- What it does: fills the side of a toy car between door and rear wheel, forms the front of the wheel arch, and carries the door's hinge.
- Datum: the upright hinge axis; heights are above the road.
- Chassis: a seat 11 mm inboard of the axis, with three bosses for 2.3 mm tapping screws. They lie 8.5, 6 and 20 mm ahead of the axis, at heights 41.5, 18 and 21 mm.
- Hinge: a 2 mm steel pin, knurled near its foot, which this part must grip. The door leaves gaps for it at heights 29.2 to 34 and 41.3 to 45.9 mm.
- Door: below the hinge, its rear edge lies 1.5 mm ahead of the axis. Its hinge barrel, 3.6 mm in radius, starts at 25 mm. It opens by 103.5 degrees.
- Door spring: a coil 4.5 mm across on that pin; its fixed leg needs a rest against 12 N mm.
- Tyre: 36 mm radius, centred 49 mm behind the axis and 36 mm up, from 4 mm inboard to 30 mm outboard.
- Bodywork above starts at 46 mm.
- Visible; 60,000 a year.

Three jobs meet within a few centimetres, so one ABS moulding does them all and the hinge needs no bracket of its own.

A foot plate, 1.8 mm thick, lies on the chassis seat and takes the three screws through 2.6 mm holes. The door covers it. From it rise two knuckles of 3.6 mm radius, about 4 mm high, which fit the door's gaps. Their 1.98 mm holes grip the 2 mm pin. A short wall between them gives the spring's fixed leg its rest.

Below the hinge, a hollow box with 1.6 mm walls fills the body's side. Behind it, a curved flare, 2 mm thick, runs outwards as the front of the arch. It clears the tyre by about 2.4 mm at the closest place and ends at 45.6 mm, just under the bodywork. The hinge pin's holes run across the draw, so one slide in the injection mould forms them.

CAD program (build123d, mm):

```python
"""Sill right.

The car's x runs rearwards from the front axle, y to the right from its middle and z up from the road. The part's x, y and z are
the car's x, -z and y, so the hinge axis lies at x = 121, z = 67.2, and heights count along -y.
"""

import functools
from math import acos, atan2, cos, degrees, dist, radians, sin, tan
from build123d import *

WALL = 1.6
DRAFT = 1
SLIM = 0.6
INNER_R = 0.8
CLEAR = 2.6
SEAT = 1.8
DOWEL_TIGHT = 1.98


def toward(p, length, angle):
    return p[0] + length * cos(radians(angle)), p[1] + length * sin(radians(angle))


def bearing(a, b):
    return degrees(atan2(b[1] - a[1], b[0] - a[0]))


def cut(*tools):
    add(list(tools), mode=Mode.SUBTRACT)


def sharp_edges(body):
    """Its edges that break by more than 30 degrees, each with the normals of its two faces."""
    normals = {}
    for side in body.faces():
        for edge in side.edges():
            normals.setdefault(edge, []).append(side.normal_at(edge @ 0.5))
    return {edge: pair for edge, pair in normals.items() if len(pair) == 2 and pair[0].get_angle(pair[1]) > 30}


def eased(room, chosen, r=INNER_R):
    """The room with those of its corners rounded whose middles are chosen."""
    return room.solid().fillet(r, [edge for edge in sharp_edges(room) if chosen(edge @ 0.5)])


def dished(room, mouth, r=INNER_R):
    """The room with its corners rounded, but for those of its mouth, which lies at that level."""
    return eased(room, lambda at: abs(at.Z - mouth) > 0.01, r)


def outline(points, r=0.0, grow=0.0):
    """A face through the corners, moved outwards by grow, its corners rounded by r."""
    area = sum(a[0] * b[1] - a[1] * b[0] for a, b in zip(points, [*points[1:], points[0]]))
    points = list(points if area > 0 else reversed(points))
    corners = []
    for a, b, c in zip([points[-1], *points], points, [*points[1:], points[0]]):
        bend = (bearing(b, c) - bearing(a, b) + 180) % 360 - 180
        corners.append(toward(b, grow / cos(radians(bend / 2)), bearing(a, b) + bend / 2 - 90))
    face = Face(Wire.make_polygon(corners))
    return face.fillet_2d(r, face.vertices()) if r else face


def strip(a, b, d, d_end=None):
    """A face with a round end of diameter d about a, and another about b."""
    ra, rb, way = d / 2, (d_end or d) / 2, bearing(a, b)
    side = degrees(acos((ra - rb) / dist(a, b)))
    p, q, s, t = toward(a, ra, way - side), toward(b, rb, way - side), toward(b, rb, way + side), toward(a, ra, way + side)
    return Face(Wire([Edge.make_line(p, q), Edge.make_three_point_arc(q, toward(b, rb, way), s), Edge.make_line(s, t), Edge.make_three_point_arc(t, toward(a, -ra, way), p)]))


def prism(face, z0, z1, draft=DRAFT):
    """The face, or the outline through these corners, drawn from z0 to z1 and narrowing on the way."""
    face = face if isinstance(face, Face) else outline(face)
    face = face if face.normal_at().Z > 0 else -face
    high = Vector(0, 0, abs(z1 - z0))
    solid = Solid.extrude_taper(face, high, draft) if draft else Solid.extrude(face, high)
    return Pos(0, 0, z0) * (solid if z1 > z0 else solid.mirror(Plane.XY))


def block(x0, x1, y0, y1, z0, z1, draft=SLIM):
    return prism([(x0, y0), (x1, y0), (x1, y1), (x0, y1)], z0, z1, draft)


def post(at, z0, z1, d, draft=SLIM):
    """A round post or hole from z0 to z1, where it measures d."""
    plane, high = Plane((*at, z0), x_dir=(1, 0, 0), z_dir=(0, 0, z1 - z0)), abs(z1 - z0)
    return Solid.make_cone(d / 2 + high * tan(radians(draft)), d / 2, high, plane) if draft else Solid.make_cylinder(d / 2, high, plane)


def bore(at, z0, z1, d):
    return post(at, z0, z1, d, 0)


HINGE = (121, 67.2)
HINGE_R = 3.6
HINGE_SPAN = (25, 52)
HINGE_LUGS = ((29.5, 33.7), (41.6, 45.6))
DOOR_SPRING = dict(wire=0.45, radius=2, legs=(8.5, 5.2), turns=7.5, pitch=0.5, preload=-50)  # shuts the door with 4 N mm; 12 when it is wide open
SILL_Y, SILL_FACE = 56.2, 64.4  # the face on which the sill is screwed to the chassis, and its outside
SILL_SCREWS, SILL_FOOT = ((112.5, 41.5), (115, 18), (101, 21)), [(97, 17), (97, 25), (109.5, 45.6), (126.2, 45.6), (126.6, 25), (122, 23), (122, 13.6), (112, 13.6)]  # behind the door
SILL_SIDE = [(120.2, 13), (120.2, 24.6), (127.8, 24.6), (132.4, 13)]
FLARE = ((SILL_Y, (125.2, 126, 131)), (84, (125.7, 127, 132.5)), (92.4, (128.3, 130, 136)))  # y, then x at the top, middle and foot
TO_DOOR = Rot(90, 0, 0)  # the frame of the right door and sill: x, -z and y of the car


def on_door(points):
    return [(x, -z) for x, z in points]


def hinge_hole(d, end=HINGE_SPAN[1] + 1):
    return TO_DOOR * bore(HINGE, HINGE_SPAN[0] - 0.2, end, d)


def sill_flare(thick):
    sections = []
    for y, xs in FLARE:
        lean = (y - SILL_Y) * tan(radians(SLIM))
        front = [(x, -z, y) for x, z in zip(xs, (45.6 - lean, 30, 13 + lean))]
        back = [(x + thick, v, w) for x, v, w in reversed(front)]
        sections.append(Wire([Edge.make_three_point_arc(*front), Edge.make_line(front[-1], back[0]), Edge.make_three_point_arc(*back), Edge.make_line(back[-1], front[0])]))
    return Solid.make_loft(sections, ruled=True)


def sill_hollow(wall=WALL):
    return dished(prism(outline(on_door(SILL_SIDE), 1, -wall), SILL_Y, SILL_FACE - wall), SILL_Y)


@functools.cache
def make_sill_right():
    """The front of the rear wheel's arch, with the fixed knuckles of the door's hinge."""
    (x, y), leg = HINGE, DOOR_SPRING["radius"] + DOOR_SPRING["wire"] / 2
    knuckle = TO_DOOR * (prism(strip((x, SILL_Y - 4), HINGE, 2 * HINGE_R + 0.6, 2 * HINGE_R), 20, 50, 0) + block(x, x + 5.4, SILL_Y, y, 20, 50, 0))
    with BuildPart() as sill:
        add([sill_flare(2), prism(on_door(SILL_FOOT), SILL_Y, SILL_Y + SEAT), prism(on_door(SILL_SIDE), SILL_Y, SILL_FACE)])
        add([knuckle & block(x - 6, x + 6, -z1 - 0.1, -z0 + 0.1, SILL_Y, 72) for z0, z1 in HINGE_LUGS])
        add(block(x - leg - 1.4, x - leg, -HINGE_LUGS[1][0] - 0.2, -HINGE_LUGS[0][1] + 0.2, SILL_Y + 1, y - 6.6, 0))  # the spring's fixed leg presses here
        cut(sill_hollow(), hinge_hole(DOWEL_TIGHT), *[bore(at, SILL_Y, SILL_Y + SEAT, CLEAR) for at in on_door(SILL_SCREWS)])
    return sill.part


result = make_sill_right()
```
